This leg stands under one arm of a 3.2 kg drone and joins hull, cable pod and landing skid. Positions are (distance from the drone's middle, height above ground), in mm.

- Hull: a slot from 89.75 to 109.25, 6.4 wide at its narrowest, open below at height 185 and closed at 189.5. An M3 screw comes down at 103 and ends at height 175.
- Pod: an M4 screw crosses at (67, 67). The pod's corner is at 59.6.
- Skid: a 6.5 wide slot, with M2.5 sleeve nuts 3.5 across through (310, 161) and (301.5, 155.5).
- Foot: on the ground near 75.
- Two 1.6 leads run from the pod at height 74 to the hull slot at 93.5, protected, and are laid with their plugs on.
- A camera needs the room inside 100, between heights 90 and 145.
- Loads: 100 N up at the foot; 13 N down at the pod.
- 300 a year, outdoors.

Every joint lies in one upright plane, so the leg can be a flat plate. It is routed from PA6-GF30, which is tough and needs no mould. The plate is faced to 6 mm first, because the narrowest slot is 6.4 mm.

The outline is a truss: a straight lower bar runs from foot to skid, and three windows take out idle material. The bar is about 4 mm wide at its narrowest. The foot's full 100 N along it would give 100 / (4 × 6) = 4 MPa. The upper bar, from the pod to the post under the hull, is worse off: the foot pushes straight up at 75 and bends it. It is 13.5 mm deep, and if it takes the whole load, it sees 100 × 32 / (6 × 13.5² / 6) = 18 MPa at 107, where it meets the post. The post is worse still: it is 12.7 mm wide at its slimmest, near (113, 148), and sees 100 × 38 / (6 × 12.7² / 6) = 24 MPa if the pod does not steady it. The duct runs near the middle of both and costs them little. Damp PA6-GF30 still bears several times that.

A tenon goes up into the hull slot. A 3.2 mm hole runs down from its top through a cross bore 6 mm wide and 5 mm deep at height 178. A threaded cross dowel there takes the M3 screw, so no thread is cut in the plate's edge.

The leads lie in an open duct, 4 mm wide and 3.5 mm deep, which leaves 2.5 mm of plate behind it. Five 3 mm holes take inserts for a cover.

The part in CadQuery (millimetres):

```python
"""Leg, drawn flat: x is the distance from the drone's middle, y the height above ground, and z goes through the plate from its middle."""

import cadquery as cq

BELLY = 185
ARM_Z = 198
SPIGOT_FLATS = 23.4
SPIGOT_GROOVE = (6.4, 3.2)
LEG_THICK = 6
LEG_INNER = 60
LEG_BAR = 80
LEG_TONGUE = ((287, 151), (306, 151, 3), (315, 158, 3), (312, 168, 3), (300, 174, 3))
LEG_HEAD, LEG_TOP = (90, 109), ARM_Z - SPIGOT_FLATS / 2 + SPIGOT_GROOVE[1]
LEG_TENON = ((LEG_HEAD[1], LEG_TOP, 1), (LEG_HEAD[0] + 7, LEG_TOP, 1))
LEG_OUTSIDE = ((139, 84, 8), (LEG_HEAD[1], BELLY))
LEG_INSIDE = ((LEG_HEAD[0], BELLY), (LEG_HEAD[0], 173, 5), (108, 150, 40), (112.5, LEG_BAR, 6), (LEG_INNER, LEG_BAR))
LEG_KNEE = ((LEG_INNER, 54), (83.5, 27, 14), (80.5, 15, 14))
LEG_OUTLINE = ((71, 0, 1.5), (79, 0, 3), *LEG_TONGUE, *LEG_OUTSIDE, *LEG_TENON, *LEG_INSIDE, *LEG_KNEE)
LEG_WINDOWS = (((71.5, 53, 3), (100.5, 21, 4), (123.5, 37.5, 3), (118.5, 66.5, 3), (88, 66.5, 4)),
               ((142.5, 79, 3), (151, 57.5, 3), (208.5, 99, 3), (202.5, 112, 3)),
               ((205.5, 113.5, 2.5), (211.5, 101.5, 2.5), (258.5, 135.5, 2), (256, 140.5, 2)))
COVER_SCREWS = ((108.5, 167), (130, 102), (199, 114), (145, 58), (128, 45))
POD_SCREW, LEG_SCREW_R = (67, 67), 103
BARREL, BARREL_Z = (6, 5), 178  # the cross dowel that the leg's screw goes into, under the cover
SCREW_HOLE_DEPTH = LEG_TOP - BARREL_Z + BARREL[0] / 2 + 1.5
DUCT_Z, DUCT_WIDTH, DUCT_DEPTH = 74, 4, 3.5  # the wire duct under the cover
DUCT_PATH = ((LEG_INNER - 3, DUCT_Z), (121, DUCT_Z), (113, 150), (93.5, 177), (93.5, LEG_TOP + 2))
SKID_SCREWS = ((310, 161), (301.5, 155.5))


def outline(corners):
    """A face through the corners (x, y) or (x, y, radius)."""
    sketch = cq.Sketch().polygon([corner[:2] for corner in (*corners, corners[0])])
    for x, y, *radius in corners:
        if radius:
            corner = cq.selectors.NearestToPointSelector((x, y, 0))
            sketch = sketch.reset().vertices(corner).fillet(radius[0])
    return sketch.reset()


def prism(*sketches):
    return cq.Workplane("XY", origin=(0, 0, LEG_THICK / 2)).placeSketch(*sketches).extrude(-LEG_THICK)


def duct_line():
    points = [cq.Vector(x, y, LEG_THICK / 2) for x, y in DUCT_PATH]
    return cq.Wire.makePolygon(points).fillet(12)


duct = cq.Solid.extrudeLinear(duct_line().offset2D(DUCT_WIDTH / 2)[0], [], cq.Vector(0, 0, -DUCT_DEPTH))

top_hole = (
    cq.Workplane("ZX", origin=(LEG_SCREW_R, LEG_TOP, 0))
    .circle(3.2 / 2)
    .extrude(-SCREW_HOLE_DEPTH)
)

leg = (
    prism(outline(LEG_OUTLINE))
    .cut(prism(*[outline(window) for window in LEG_WINDOWS]))
    .pushPoints(COVER_SCREWS)
    .hole(3)
    .pushPoints(SKID_SCREWS)
    .hole(3.6)
    .pushPoints([POD_SCREW])
    .hole(4.3)
    .cut(duct)
    .pushPoints([(LEG_SCREW_R, BARREL_Z)])
    .hole(*BARREL)
    .cut(top_hole)
)

result = leg
```
